This rail runs round the port propulsor of a rescue submersible, above it, and keeps lines and the ship's side away.

Datum: the hull's axis, in the plane of the stern hoop; x outboard, y forward, z up.

- It starts on the stern hoop, a 76 mm tube bent to 530 mm radius, at 58° above horizontal.
- A 50 mm post meets it from below at x 1,400, y 660.
- It ends at x 1,400, y 2,660, z 272, butted to a straight rail of 60 mm tube with a 4 mm wall. That rail is next held 300 mm further on.
- The swivelling duct reaches x 1,630 and z 380, from y = -60 to 400. Its upper bearing reaches z 525, inboard of x 1,230.
- A swimmer may pull with 1 kN anywhere.
- Sea water. One a year.

The rail it joins is 60 × 4 mm tube, so I carry the same S355 tube through, and the butt weld has equal walls. One bent length avoids joints at the corners, where hands and ropes run.

From the hoop the tube rises radially to z 600, then runs outboard to x 1,680 over the duct's tail. It runs forward beside the duct to y 340, and comes in to x 1,400 at y 560, so that it meets the post on a straight. All this way it falls gently, to z 485 at y 960, so it stays above the duct for the duct's whole length, and only then drops to the side rail at z 272. All bends have a 120 mm radius, twice the tube's diameter, so one bending former does them all.

The first end is coped to the 76 mm hoop, for an even fillet weld.

The worst place for a pull is the outer corner. If the hoop alone held the rail there, 1 kN would give 1,000 × 1,390 / 9,240 mm³ = 150 MPa, under half of the steel's yield.

The swivelled duct sets the x 1,680. A rail that ran straight on from the post at x 1,400 would have its outer face at x 1,430, and the duct reaches x 1,630, 200 mm further out, so the ship's side would strike the duct first. Here the outer face lies at x 1,710, and an upright ship's side meets it 80 mm outside the duct. At the duct's fore end, y 400, the face is still at x 1,650.

The part in CadQuery (millimetres):

```python
"""Port upper guard. Here x runs to starboard, so the rail lies at minus x, and the stern hoop's plane is y = 40."""

from math import cos, radians, sin, tan
import cadquery as cq

FORE = cq.Vector(0, 1, 0)


def polar(radius, angle):
    return radius * cos(radians(angle)), radius * sin(radians(angle))


RAIL_D, RAIL_WALL, RAIL_BEND, RAIL_X, RAIL_Z = 60, 4, 120, 1400, 272
HOOP_R = 530
HOOP_D = 76
HOOP_Y = 40
STUB_ANGLE = 58
GUARD_Z = 600
GUARD_X = 1680  # beside the swivelled duct, which reaches x 1630; the rail is back at RAIL_X before it meets the post
RAIL_SPAN = (2700, 5690)
STUB = polar(HOOP_R + 21, STUB_ANGLE)
STUB_X = GUARD_Z / tan(radians(STUB_ANGLE))
UPPER_GUARD = [(STUB[0], HOOP_Y, STUB[1]), (STUB_X, HOOP_Y, GUARD_Z), (GUARD_X, HOOP_Y, GUARD_Z), (GUARD_X, 380, 559), (RAIL_X, 600, 533), (RAIL_X, 1000, 485), (RAIL_X, 1900, RAIL_Z), (RAIL_X, RAIL_SPAN[0], RAIL_Z)]


def bent_path(points, radius):
    """A polyline in space with an arc of the given radius at each corner."""
    points = [cq.Vector(*p) for p in points]
    edges = []
    start = points[0]
    for before, corner, after in zip(points, points[1:], points[2:]):
        u = (before - corner).normalized()
        v = (after - corner).normalized()
        half = u.getAngle(v) / 2
        setback = radius / tan(half)
        arc_start = corner + u * setback
        arc_mid = corner + (u + v).normalized() * (radius / sin(half) - radius)
        arc_end = corner + v * setback
        edges.append(cq.Edge.makeLine(start, arc_start))
        edges.append(cq.Edge.makeThreePointArc(arc_start, arc_mid, arc_end))
        start = arc_end
    edges.append(cq.Edge.makeLine(start, points[-1]))
    return cq.Wire.assembleEdges(edges)


def bent_tube(points, diameter, wall, radius):
    direction = cq.Vector(*points[1]) - cq.Vector(*points[0])
    return (
        cq.Workplane(cq.Plane(origin=points[0], normal=direction))
        .circle(diameter / 2)
        .circle(diameter / 2 - wall)
        .sweep(bent_path(points, radius), transition="transformed")
    )


def handed(points, side):
    return [(side * x, y, z) for x, y, z in points]


points = UPPER_GUARD
side = -1

path = handed(points, side)
out = cq.Vector(path[0][0], 0, path[0][2]).normalized()
along = out.cross(FORE)
hoop = (
    cq.Workplane(cq.Plane(origin=out * HOOP_R + FORE * HOOP_Y - along * 50, xDir=out, normal=along))
    .circle(HOOP_D / 2)
    .extrude(100)
)

result = bent_tube(path, RAIL_D, RAIL_WALL, RAIL_BEND).cut(hoop)
```
